Design the upright of a robot pedestal. Heights count from the top face of the floor plate, and everything is centred on the vertical axis.

The upright stands on that plate, 900 mm square and 25 thick, and carries a top plate whose underside is at 477 mm. Both plates are mild steel. Four M20 threads go right through the top plate on a 460 mm square, and must stay open from below.

The worst loads come in a crash: 20 kN m of bending in any direction and 16 kN m of twist. About 600 kg rest on it. Stiffness matters, as the robot places goods at a radius of 1.85 m. Dry hall. One per robot, 300 robots a year.

Bending from any side together with twist calls for a closed section. I take a square tube, 340 mm outside with a 10 mm wall, in S235 like the plates it is welded to. Four plates welded into a box would do the same with four long seams more; the tube needs two saw cuts. European size lists go from 300 straight to 350 mm, though, so it must be ordered to size.

Bending gives 20 kN m / 1.37 million mm³ ≈ 15 MPa, and about 20 MPa over a corner. Twist gives 16 kN m / (2 × 330² × 10) ≈ 7 MPa. Strength is plainly not the limit: the width is there for stiffness and for a long weld at each end. The faces stand at 170 mm and the M20 threads lie off the corners, which leaves 83 mm to their edge, enough for the fillet weld. The corners have a 20 mm radius outside and 10 inside. The length is 477 mm, square at both ends.

CAD program (CadQuery, mm):

```python
"""Column."""

import cadquery as cq

COLUMN_W, COLUMN_WALL, COLUMN_R, COLUMN_H = 340, 10, 20, 477

bore = (
    cq.Workplane("XY")
    .rect(COLUMN_W - 2 * COLUMN_WALL, COLUMN_W - 2 * COLUMN_WALL)
    .extrude(COLUMN_H)
    .edges("|Z")
    .fillet(COLUMN_R - COLUMN_WALL)
)

column = (
    cq.Workplane("XY")
    .rect(COLUMN_W, COLUMN_W)
    .extrude(COLUMN_H)
    .edges("|Z")
    .fillet(COLUMN_R)
    .cut(bore)
)

result = column
```
